Please design the piston for a double-acting cylinder that lifts a crawler's blade: 50 mm bore, 150 mm stroke, 200 a year.

It stops against flat faces at both ends of the stroke, 180 mm apart. The bore is true to size up to 176 mm from the cap's face; beyond that it widens, and no seal may go there.

The rod is 28 mm in diameter. Its end has an M20 stud, 28 mm long, with a plain neck of 16.6 mm diameter over the 5 mm next to the shoulder. A 16 × 2.5 mm O-ring sits on that neck.

Blows raise the pressure to 210 bar on either side: 41 kN toward the rod, 28 kN the other way. The blade must stay up for hours, so nothing may leak past, and the thread mustn't work loose.

Stops 180 mm apart and a stroke of 150 leave a piston 30 mm long. Cast iron is easy to turn and groove, and runs kindly in a steel bore if a guide ever wears through.

The body is 49.7 mm across. A guide band in a 10 mm groove keeps it off the bore. One double-acting seal sits in a groove 4.2 mm wide and 39 mm in diameter, centred 22 mm from the cap end. At full stroke its far edge is at 174 mm, still in the true bore.

The M20 thread runs from the cap end. Its last 5 mm open to 20.6 mm, which squeezes the rod's O-ring by a fifth and closes the leak path along the thread.

An M6 set screw locks the thread. It lies under the guide band, on the cap's side of both seals, so its hole joins no two pressures. Grooves and main thread are cut in one holding, which keeps them concentric.

The set screw only keeps a tight thread tight, and the thread must be drawn up harder than the 28 kN that pulls on it: 150 N m gives about 37 kN. A smooth round body would leave nothing to tighten it by, so the cap end has two blind holes for a pin spanner, 6 mm across and 8 mm deep, on a 34 mm circle, in a line at right angles to the set screw. Each pin pushes with 4.4 kN, which is 92 MPa on the iron. The holes leave 4 mm of metal to the thread and 3.5 mm to the guide band's groove.

The part in build123d (millimetres):

```python
"""Piston."""

from math import hypot
from build123d import *

CUT = Mode.SUBTRACT
BORE = 50
PISTON_LENGTH = 30
PISTON_RING = (39, 4.2)


def at(origin, up=(0, 0, 1), x=None):
    return Plane(origin, x_dir=x, z_dir=up).location


def outline(points, plane=Plane.XY):
    """A polygon; a third number rounds that corner."""
    with BuildSketch(plane) as s:
        Polygon(*[p[:2] for p in points], align=None)
        for p in points:
            if len(p) > 2:
                fillet(s.vertices().sort_by_distance((p[0], p[1], 0))[0], p[2])
    return s.sketch


def chamfered(points):
    """Corners (r, z) of a turned section; a third number breaks that corner."""
    out = []
    for k, p in enumerate(points):
        if len(p) < 3:
            out.append(p)
            continue
        for q in (points[k - 1], points[(k + 1) % len(points)]):
            share = p[2] / hypot(q[0] - p[0], q[1] - p[1])
            out.append((p[0] + (q[0] - p[0]) * share, p[1] + (q[1] - p[1]) * share))
    return out


def section(points):
    return outline(chamfered(points), Plane.XZ)


def groove(r, to, z, half):
    return [(r, z - half), (to, z - half), (to, z + half), (r, z + half)]


def rod(d, start, way, length, mode=Mode.ADD):
    with Locations(at(start, way)):
        Cylinder(d / 2, length, align=(Align.CENTER, Align.CENTER, Align.MIN), mode=mode)


PX, PZ = (1, 0, 0), (0, 0, 1)
R_BORE = BORE / 2
BAND_HALF = 5
BAND_T = 1.5
PISTON_SEAL = 22
PISTON_BAND = 10
RELIEF_W = 5
R_STUD_SEAL = 10.3
SPANNER_CIRCLE = 34
PISTON = [(10, 0), (R_BORE - 0.15, 0, 1), *groove(R_BORE - 0.15, R_BORE - BAND_T, PISTON_BAND, BAND_HALF), *groove(R_BORE - 0.15, PISTON_RING[0] / 2, PISTON_SEAL, PISTON_RING[1] / 2), (R_BORE - 0.15, PISTON_LENGTH, 1),
          (R_STUD_SEAL, PISTON_LENGTH, 0.5), (R_STUD_SEAL, PISTON_LENGTH - RELIEF_W), (10, PISTON_LENGTH - RELIEF_W)]

with BuildPart() as p:
    revolve(section(PISTON), Axis.Z)
    rod(6, (0, 0, PISTON_BAND), PX, R_BORE, CUT)  # M6 set screw, on the cap's side of both seals
    for s in (-1, 1):  # blind holes for a pin spanner, to draw the thread up with 150 N m
        rod(6, (0, s * SPANNER_CIRCLE / 2, 0), PZ, 8, CUT)

result = p.part
```
